Please design the plate that closes the rear of a reducer's turning carrier. Measure backward from the face that meets the carrier's three posts.

- Posts: M10 threads at radius 50, 12° either side of each post's centre line; 6 mm dowels on those lines at radii 40, 39 and 39.
- Three crank bearings at radius 42, midway between posts: 40 mm cups whose backs lie at 13.3, each followed by a 1.5 shim and a 1.75 circlip (DIN 472).
- Main ball bearing, bore 140, ending at 13.5; then a 2 mm spacer, 152 across, which the plate must push forward.
- A motor shaft with a 34 mm boss passes through the centre.

The robot leaves a recess 170 wide, ending at 24.5; nothing may stand out behind the plate. Half the torque crosses the joint: 392 N m, or 1,960 in a crash. Each cup carries up to 4 kN, five times that in a crash. It runs in grease. We build 6,000 a year.

Torque, crank loads and main bearing preload all meet here, so this is a solid plate of C45, 20.5 thick, forged as a blank and then turned and milled.

A rim of 152, 5 thick, starts at 15.5 and backs the spacer. Ahead of it the seat is 140.03, so the bearing presses on. The cup bores are 39.98 right through, with circlip grooves that leave almost 4 mm of steel behind them.

Screw heads sink into 18 mm counterbores, 10.5 deep, which leaves 10 mm of steel under each head. The nearest dowel hole keeps 1.7 mm from a counterbore, below the chamfers. The odd dowel radius lets the plate fit one way only.

The centre bore is 35, half a millimetre clear of the boss all round. The dowel holes are reamed together with the posts, and the seats are ground with the pair pinned, since the two bearings of each crank must line up.

The part in OpenSCAD (millimetres):

```openscad
// End plate, with its back at z = 0 and the face that meets the posts at z = 20.5.

$fn = 96;
eps = 0.01;

// chamfers
EDGE = 0.5;
LEAD_IN = 1;
// wheel relief at ground shoulders
RELIEF_W = 1;
RELIEF_DEEP = 0.3;
CRANKS = 3;
CRANK_R = 42;
FIRST_CRANK = 30;
MAIN_BORE = 140;
MAIN_W = 15;
CUP_D = 40;
TAPER_W = 13.25;
MAIN_SEAT = MAIN_BORE + 0.03;
CUP_SEAT = CUP_D - 0.02;        // N7
TAPER_SWELL = 0.05;             // the press fits of cone and cup widen each bearing by this
TAPER_FITTED = TAPER_W + TAPER_SWELL;
WASHER_T = 1.5;
SHIM_T = 1.5;
SPACER_T = 2;
// DIN 472 for a bore of 40
BORE_CLIP_T = 1.75;
BORE_GROOVE_D = 42.5;
BORE_GROOVE_W = 1.85;
RIM_T = 5;
LAND_Z = RIM_T + SPACER_T + MAIN_W;
PLATE_T = LAND_Z - WASHER_T;
CENTRE_BORE = 35;
SCREW_R = 50;
SCREW_ANGLES = [-12, 12];
SCREW_HOLE = 11;
HEAD_BORE = 18;
HEAD_DEEP = 10.5;
DOWEL_D = 6;
DOWEL_RADII = [40, 39, 39];     // one stands out, so that the end plate goes on one way only
PLATE_D = 152;
SHIM_Z = PLATE_T - TAPER_FITTED - SHIM_T;
REAR_GROOVE_Z = SHIM_Z - BORE_CLIP_T;
CRANK_ANGLES = [for (k = [0 : CRANKS - 1]) FIRST_CRANK + k * 360 / CRANKS];
POST_ANGLES = [for (a = CRANK_ANGLES) a + 180 / CRANKS];
relief_d = MAIN_BORE - 2 * RELIEF_DEEP;

module polar(r, angle) {
    translate([r * cos(angle), r * sin(angle), 0]) children();
}

// The point at this distance from p on the way to q.
function toward(p, q, distance) = p + distance * (q - p) / norm(q - p);

// The section of a round piece through corners [diameter, z] or [diameter, z, chamfer].
module half_section(corners) {
    n = len(corners);
    points = [for (c = corners) [c[0] / 2, c[1]]];
    polygon([
        for (i = [0 : n - 1])
            for (p = len(corners[i]) > 2
                    ? [toward(points[i], points[(i + n - 1) % n], corners[i][2]),
                       toward(points[i], points[(i + 1) % n], corners[i][2])]
                    : [points[i]])
                p
    ]);
}

// The room of a hole from z = 0 up, chamfered at both mouths.
module through_hole(d, length, edge = EDGE) {
    rotate_extrude()
        half_section([
            [0, -eps], [d + 2 * edge, -eps], [d + 2 * edge, 0], [d, edge],
            [d, length - edge], [d + 2 * edge, length],
            [d + 2 * edge, length + eps], [0, length + eps]
        ]);
}

// The room of a screw and its sunk head, chamfered at the back.
module screw_hole() {
    rotate_extrude()
        half_section([
            [0, -eps], [HEAD_BORE + 2 * EDGE, -eps], [HEAD_BORE + 2 * EDGE, 0],
            [HEAD_BORE, EDGE], [HEAD_BORE, HEAD_DEEP], [SCREW_HOLE, HEAD_DEEP],
            [SCREW_HOLE, PLATE_T + eps], [0, PLATE_T + eps]
        ]);
}

difference() {
    rotate_extrude($fn = 288)
        half_section([
            [CENTRE_BORE, 0, LEAD_IN], [PLATE_D, 0, EDGE], [PLATE_D, RIM_T, EDGE],
            [relief_d, RIM_T], [relief_d, RIM_T + RELIEF_W],
            [MAIN_SEAT, RIM_T + RELIEF_W], [MAIN_SEAT, PLATE_T, LEAD_IN],
            [CENTRE_BORE, PLATE_T, EDGE]
        ]);

    for (a = CRANK_ANGLES)
        polar(CRANK_R, a) {
            through_hole(CUP_SEAT, PLATE_T, $fn = 192);
            translate([0, 0, REAR_GROOVE_Z])
                cylinder(d = BORE_GROOVE_D, h = BORE_GROOVE_W, $fn = 192);
        }

    for (post = POST_ANGLES, a = SCREW_ANGLES)
        polar(SCREW_R, post + a) screw_hole();

    for (i = [0 : CRANKS - 1])
        polar(DOWEL_RADII[i], POST_ANGLES[i]) through_hole(DOWEL_D, PLATE_T);
}
```
